- The chest of a toy batter, with both arms forward and both hands on a bat. It turns 120° about an upright axis.
- Datum: that axis at the torso's underside; the chest faces −y, and the seam with the rear shell is y = 0.
- Two cams: 41.2 mm across, filling 0 to 45 mm height. At each end they have 3 mm thick ears out to 28 mm, which drive the torso.
- Roller on the cams: its end is at 21.3 mm radius. It sweeps 60° to each side of −y, its middle falling from 35 mm up at the +x end to 10 mm up at the −x end, and must be kept on its pin.
- Neck tube: 30 mm. The head's chin comes down to 94.5 mm.
- Rear shell: 3.2 mm screw holes at x = ±32 mm, 13 mm up, and x = ±27 mm, 79 mm up, in bosses that end at y = −10 mm. They take 2.9 × 9.5 mm tapping screws.
- Bat: along x at y = −41 mm, 55.5 mm up, entering at x = −57 mm. Its shank is 17.5 mm, then 16.7 mm; a fork behind x = −27.1 mm holds it against 90 N.
- One side slide. 200,000 a year.

Arms and hands stand in relief on the chest, so they leave the mould with it along −y and need no joints. Only the bat's holes are closed all round across the pull, and the one slide forms them. The part is ABS, mostly 1.8 mm thick.

The bat turns in two places about 28 mm apart: an 18 mm eye in the end of the hands and a 17.2 mm hole in a rib between them. Each leaves 0.5 mm of play. The fork bears on the same rib, so a pull on the bat goes straight into the hands.

Openings in the floor and in an inner flange take the cams' ears. A thin fence follows the track at 21.6 mm radius, 0.3 mm outside the roller's end. Four bosses, 5.8 mm across, take the screws.

The shoulders are 147 mm wide, rounded at 24.5 mm, and end at 92 mm, which leaves 2.5 mm under the chin. The neck hole is 31 mm.

The model, in build123d:

```python
"""Torso front."""

import functools
import math
from build123d import *

WALL = 1.8
DRAFT, RIB_DRAFT, POST_DRAFT = 2.0, 0.5, 0.7  # degrees
THIN_RIB = 1.2
BURIED = 0.6  # ribs and bosses end this far under the outside
LEAD_IN, GLUE_GAP = 0.3, 0.05
LIP_H = 1.2
LIP_OUTER = 0.95
SEAM = 0.3
PILOT_D = 2.3
CLEAR_D = 3.2
STROKE, SWING = 25, 120  # a lead of 75 mm
WAIST_W, WAIST_D, WAIST_H, WAIST_R = 87, 49, 56, 5
CHEST_D, SHOULDER_R = 50, 24.5
SHOULDERS = [(-52, 60), (46, 60), (46, 67.5), (-42, 67.5), (-52, 63.5)]  # x and z of the rounds' middles
CUFF_AT, CUFF_ANGLE, CUFF_R = (50, -16.6, 67.5), 26, 1.2  # slanted end of the left sleeve
ARM_Y, ARM_Z, ARM_R = 40, 55.5, 12.3
CROOK_R, ARM_BLEND_R, WRIST_BLEND_R = 5, 2, 1.5
ELBOW = (52.8, 53.6, 55.8, 57)  # the left elbow's core: x from and to, z from and to
WRIST = [(-7, ARM_Y, ARM_Z - 0.3), (-7, ARM_Y, ARM_Z + 0.3)]  # x, depth, z
UPPER_ARM_ROOT = [(49, 10, 72.8), (52.5, 10, 71.8)]
RIGHT_UPPER_ARM, RIGHT_WRIST, RIGHT_ARM_R = (-48, -45, 18.5, 61, 5), (-44.2, ARM_Y, 54.5), 11.5
HAND_X, FINGER, FINGERS, HAND_FRONT, HAND_H, HAND_R = -57, 7.25, 4, 55, 27.5, 3.5
GROOVE_W, GROOVE_FLOOR, GROOVE_D, FINGER_L = 5.5, 0.3, 1.3, 19
NECK_HOLE_D = 31
FLANGE_W, FLANGE_T = 66, 1.2  # the rib round the upper cam
PROP_X, PROP_H = 25, 6  # ribs that hold the cams' ears apart
SCREWS = [(x * side, z) for x, z in ((32, 13), (27, 79)) for side in (1, -1)]
BOSS_D, BOSS_Y, WELL_D = 5.8, 10, 6.2
PIN_Z = 35  # above the torso's underside, at rest
RISE, TRACK_Z = STROKE / math.radians(SWING), PIN_Z - STROKE / 2  # per radian; the track's middle
CAM_H = 2 * TRACK_Z
CAM_ROOM_D = 42.8
EAR_X, EAR_H, EAR_LONG, EAR_SHORT, EAR_PLAY = 28, 3, 12, 1.8, 0.1  # an ear reaches so far to each side of the torso's seam
FENCE, FENCE_R, FENCE_RUN = 1.2, 21.6, 70  # the run in degrees each way
SLEEVE_D = 30
BAT_Y = 41
BAT_GAP = 0.9
EYE_D = 18
GRIP_D, GRIP_X, GRIP_TIP, GRIP_LEAD_IN = 17.2, HAND_X + FINGERS * FINGER, 26, 0.4  # the rib between the two hands
BAT_X = HAND_X - BAT_GAP
KEEPER_X = GRIP_X + WALL / 2
UP = (Align.CENTER, Align.CENTER, Align.MIN)


def lean(depth, angle=DRAFT):
    """What a drafted face gains over a depth."""
    return depth * math.tan(math.radians(angle))


def about_y(profile, start, end):
    """A turned shape from (radius, length) points, which runs from y = start toward y = end."""
    way = math.copysign(1, end - start)
    with BuildPart() as p:
        with BuildSketch():
            Polygon((0, start), *[(r, start + way * s) for r, s in profile], (0, end), align=None)
        revolve(axis=Axis.Y)
    return p.part


def post(d, tip, root, lead=0.0):
    """A round post along Y, d across at its tip and drafted toward its root."""
    length = abs(root - tip)
    nose = [(d / 2 - lead, 0), (d / 2, lead)] if lead else [(d / 2, 0)]
    return about_y([*nose, (d / 2 + lean(length, POST_DRAFT), length)], tip, root)


def bore(d, mouth, floor, lead=0.0):
    """A cored hole along Y, d across at its mouth and drafted toward its floor."""
    length = abs(floor - mouth)
    funnel = [(d / 2 + lead, 0), (d / 2, lead)] if lead else [(d / 2, 0)]
    return about_y([*funnel, (d / 2 - lean(length, POST_DRAFT), length)], mouth, floor)


def rib(x0, x1, z0, z1, root, tip=0.0):
    """A rib in a front shell, of this section at the depth root, drafted toward the depth tip."""
    with BuildPart() as p:
        with BuildSketch(Plane.XZ.offset(root)):
            with Locations(((x0 + x1) / 2, (z0 + z1) / 2)):
                Rectangle(x1 - x0, z1 - z0)
        extrude(amount=tip - root, taper=RIB_DRAFT)
    return p.part


def on_side(shape, rear):
    """A shape of the front half, or its mirror image behind the seam."""
    return shape.mirror(Plane.XZ) if rear else shape


def seam_face(solid):
    return solid.faces().filter_by(Plane.XZ).sort_by(lambda f: abs(f.center().Y))[0]


def shell(body, rear):
    """A half shell of body(inset): the front one has the rebate of the lap joint, the rear one the lip."""
    with BuildPart() as p:
        add(body(0))
        add(body(WALL), mode=Mode.SUBTRACT)
        if rear:
            inner = seam_face(body(LIP_OUTER + GLUE_GAP))
            extrude(seam_face(body(0)) - inner, SEAM, dir=(0, 1, 0), mode=Mode.SUBTRACT)
            extrude(inner - seam_face(body(WALL)), LIP_H, dir=(0, -1, 0))
        else:
            extrude(seam_face(body(LIP_OUTER)), LIP_H, dir=(0, -1, 0), mode=Mode.SUBTRACT)
    return p.part


def ears(play=0.0):
    """The plan of a cam's two ears, whose ends are drafted from the torso's seam."""
    with BuildSketch() as s:
        with PolarLocations(0, 2):
            Polygon((-SLEEVE_D / 3, -EAR_LONG - play), (lean(EAR_LONG) - EAR_X - play, -EAR_LONG - play), (-EAR_X - play, 0),
                    (lean(EAR_SHORT) - EAR_X - play, EAR_SHORT + play), (-SLEEVE_D / 3, EAR_SHORT + play), align=None)
    return s.sketch


def pad(points, radius, inset):
    """A rounded body that stands on the seam: all within radius of the points (x, depth, z) and of their drafted foot."""
    foot = [(x + a * lean(d + WALL), WALL, z + b * lean(d + WALL)) for x, d, z in points for a in (1, -1) for b in (1, -1)]
    with BuildPart() as p:
        ConvexPolyhedron([(x, -d, z) for x, d, z in points] + foot)
        offset(amount=radius - inset)
        split(bisect_by=Plane.XZ)
    return p.part


def panel(x0, x1, z0, z1, depth):
    return [(x, depth, z) for x in (x0, x1) for z in (z0, z1)]


def finger_groove(x, top, bottom):
    """The cutter for one groove round the hands, over their top, their underside or both."""
    edge, back, flank = HAND_H / 2, CHEST_D / 4, GROOVE_W / 2
    corner, heel = edge - lean(HAND_R), edge + lean(HAND_FRONT - HAND_R - back)
    path = [(-back, heel), (-HAND_FRONT, corner)] if top else [(-HAND_FRONT, FINGER_L - edge)]
    path += [(-HAND_FRONT, -corner), (-back, -heel)] if bottom else [(-HAND_FRONT, edge - FINGER_L)]
    path = [Vector(x, y, ARM_Z + z) for y, z in path]
    with BuildPart() as p:
        with BuildLine() as line:
            FilletPolyline(*path, radius=HAND_R)
        with BuildSketch(Plane(origin=path[0], x_dir=(1, 0, 0), z_dir=path[1] - path[0])):
            with BuildLine():
                Line((-GROOVE_FLOOR / 2, -GROOVE_D), (GROOVE_FLOOR / 2, -GROOVE_D))
                for side in (1, -1):
                    ThreePointArc((side * GROOVE_FLOOR / 2, -GROOVE_D), (side * 0.4 * flank, -0.4 * GROOVE_D), (side * flank, 0.05))
                Polyline((flank, 0.05), (flank, 1), (-flank, 1), (-flank, 0.05))
            make_face()
        sweep(path=line.line)
    return p.part


def hands(inset):
    """One block: the right hand's fingers come over the top, the left hand's from below. Its wall is thicker for the grooves."""
    half = HAND_H / 2 - HAND_R
    core = panel(HAND_X + HAND_R, HAND_X + 2 * FINGERS * FINGER - HAND_R, ARM_Z - half, ARM_Z + half, HAND_FRONT - HAND_R)
    if inset:
        return pad(core, HAND_R, GROOVE_D * (1 + inset / WALL))
    with BuildPart() as p:
        add(pad(core, HAND_R, 0))
        for k in range(1, 2 * FINGERS):
            add(finger_groove(HAND_X + k * FINGER, top=k <= FINGERS, bottom=k >= FINGERS), mode=Mode.SUBTRACT)
    return p.part


@functools.cache
def left_arm(inset):
    """The upper arm comes forward from the shoulder, and the forearm lies across the chest."""
    elbow = panel(*ELBOW, ARM_Y)
    with BuildPart() as p:
        add(pad(elbow + UPPER_ARM_ROOT, ARM_R, inset))
        add(pad(elbow + WRIST, ARM_R, inset))
        if not inset:
            fillet(p.edges(Select.NEW).filter_by(GeomType.ELLIPSE).filter_by(lambda e: e.center().Z > ARM_Z + ARM_R / 2), CROOK_R)
    return p.part


def wrist():
    """The hands, blended into the left forearm."""
    with BuildPart() as p:
        add(hands(0))
        add(left_arm(0))
        fillet(p.edges(Select.NEW).filter_by(lambda e: e.center().Y < -1), WRIST_BLEND_R)
    return p.part


@functools.cache
def torso_body(inset, rear):
    """Half of the torso as a solid; the front one carries arms and hands in relief."""
    waist_y = WAIST_D / 2 - WAIST_R
    waist_in = WAIST_R + lean(waist_y)
    cuff = Plane(origin=CUFF_AT, z_dir=(math.sin(math.radians(CUFF_ANGLE)), -math.cos(math.radians(CUFF_ANGLE)), 0))
    with BuildPart() as p:
        add(pad([(x, CHEST_D / 2 - SHOULDER_R, z) for x, z in SHOULDERS], SHOULDER_R, inset))
        if not rear:
            split(bisect_by=cuff.offset(-inset), keep=Keep.BOTTOM)
            if not inset:
                fillet(p.faces().filter_by(cuff)[0].edges(), CUFF_R)
        add(pad(panel(waist_in - WAIST_W / 2, WAIST_W / 2 - waist_in, waist_in, WAIST_H - WAIST_R, waist_y), WAIST_R, inset))
        add(pad(panel(*RIGHT_UPPER_ARM) + ([] if rear else [RIGHT_WRIST]), RIGHT_ARM_R, inset))
        if not rear:
            add(left_arm(inset))
            if not inset:
                fillet(p.edges(Select.NEW).filter_by(lambda e: e.center().Y < -1), ARM_BLEND_R)
            add(hands(inset) if inset else wrist())
    return on_side(p.part, rear)


def track_fence():
    """A thin rib along the track, whose edge keeps the roller on its pin"""
    with BuildPart() as p:
        for depth in ((WAIST_D - WALL) / 2, FENCE_R / 3):
            less = lean(WAIST_D / 2 - WALL - depth, RIB_DRAFT)
            angles = [math.radians(FENCE_RUN - 7 * less) * k / 8 for k in range(-8, 9)]
            path = [(Vector(FENCE_R * math.sin(a), TRACK_Z + RISE * a), Vector(-RISE, FENCE_R * math.cos(a)).normalized()) for a in angles]
            with BuildSketch(Plane.XZ.offset(depth)):
                with BuildLine():
                    low, high = (Spline([at + aside * side * (FENCE / 2 - less) for at, aside in path]) for side in (-1, 1))
                    Line(low @ 0, high @ 0)
                    Line(low @ 1, high @ 1)
                make_face()
        loft(ruled=True)
        Cylinder(FENCE_R, 2 * WAIST_H, mode=Mode.SUBTRACT)
    return p.part


UPPER_CAM = Pos(0, 0, CAM_H) * Rot(0, 180, 0)


@functools.cache
def cam_ribs():
    """In a front shell: the fence, a flange round the upper cam, and a prop on the inner side of each ear"""
    under, grow = CAM_H - EAR_H, lean(HAND_FRONT - WAIST_D / 2, RIB_DRAFT)
    with BuildPart() as p:
        add(track_fence())
        add(rib(-FLANGE_W / 2, FLANGE_W / 2, under + LEAD_IN - grow, under + LEAD_IN + FLANGE_T + grow, HAND_FRONT))
        add(rib(-PROP_X - THIN_RIB / 2, THIN_RIB / 2 - PROP_X, BURIED, EAR_H + PROP_H, WAIST_D / 2, WALL))
        add(rib(PROP_X - THIN_RIB / 2, PROP_X + THIN_RIB / 2, under - PROP_H, under + FLANGE_T, WAIST_D / 2, WALL))
    return p.part


def torso_ways():
    """The neck hole, and the openings for the cams and their ears in floor and flange."""
    with BuildPart() as p:
        with Locations((0, 0, WAIST_H)):
            Cylinder(NECK_HOLE_D / 2, 2 * SHOULDER_R, align=UP)
        with Locations((0, 0, -WALL)):
            Cylinder(CAM_ROOM_D / 2, CAM_H + WALL, align=UP)
        pocket = extrude(Pos(0, 0, EAR_H) * ears(EAR_PLAY), -EAR_H - WALL)
        add(UPPER_CAM * pocket)
    return p.part


def bat_way(lead=WALL):
    """The eye in the end of the hands and the narrower hole in the grip rib, each with a lead-in."""
    mouth, end, grip_in = HAND_X - lead, KEEPER_X + WALL, GRIP_X - WALL / 2
    eye, grip = EYE_D / 2, GRIP_D / 2
    with BuildPart() as p:
        with BuildSketch(Plane.XY.offset(ARM_Z)):
            with Locations((0, -BAT_Y)):
                Polygon((mouth, 0), (end, 0), (end, grip), (grip_in + GRIP_LEAD_IN, grip), (grip_in - LEAD_IN, eye),
                        (HAND_X + LEAD_IN, eye), (BAT_X, eye + LEAD_IN), (mouth, eye + LEAD_IN), align=None)
        revolve(axis=Axis((0, -BAT_Y, ARM_Z), (1, 0, 0)))
    return p.part


def screw_wells(grow=0.0):
    with BuildPart() as p:
        for x, z in SCREWS:
            add(Pos(x, 0, z) * post(WELL_D + 2 * grow, WALL - BOSS_Y - grow, CHEST_D))
    return p.part


@functools.cache
def torso_half(rear):
    deep, buried = CHEST_D / 2, torso_body(BURIED, rear)
    with BuildPart() as p:
        add(shell(lambda inset: torso_body(inset, rear), rear))
        add(Rot(0, 0, 180 if rear else 0) * cam_ribs() & buried)
        for x, z in SCREWS:
            at = Pos(x, 0, z)
            if rear:
                add(at * post(WELL_D + 2 * THIN_RIB, -BOSS_Y, deep) & (buried + at * Box(2 * WELL_D, 2 * BOSS_Y, 2 * WELL_D, mode=Mode.PRIVATE)))
                add(at * post(CLEAR_D, -BOSS_Y, 0), mode=Mode.SUBTRACT)
            else:
                add(at * post(BOSS_D, -BOSS_Y, -deep) & buried)
                add(at * bore(PILOT_D + 0.1, -BOSS_Y, -deep, LEAD_IN) & torso_body(0.7 * WALL, rear), mode=Mode.SUBTRACT)
        add(torso_ways(), mode=Mode.SUBTRACT)
        if rear:
            add(screw_wells(), mode=Mode.SUBTRACT)
        else:
            add(rib(GRIP_X - WALL / 2, KEEPER_X, ARM_Z - HAND_H, ARM_Z + HAND_H, HAND_FRONT, GRIP_TIP) & hands(WALL / 2))
    return p.part


with BuildPart() as p:
    add(torso_half(rear=False))
    add(bat_way(), mode=Mode.SUBTRACT)

result = p.part
```
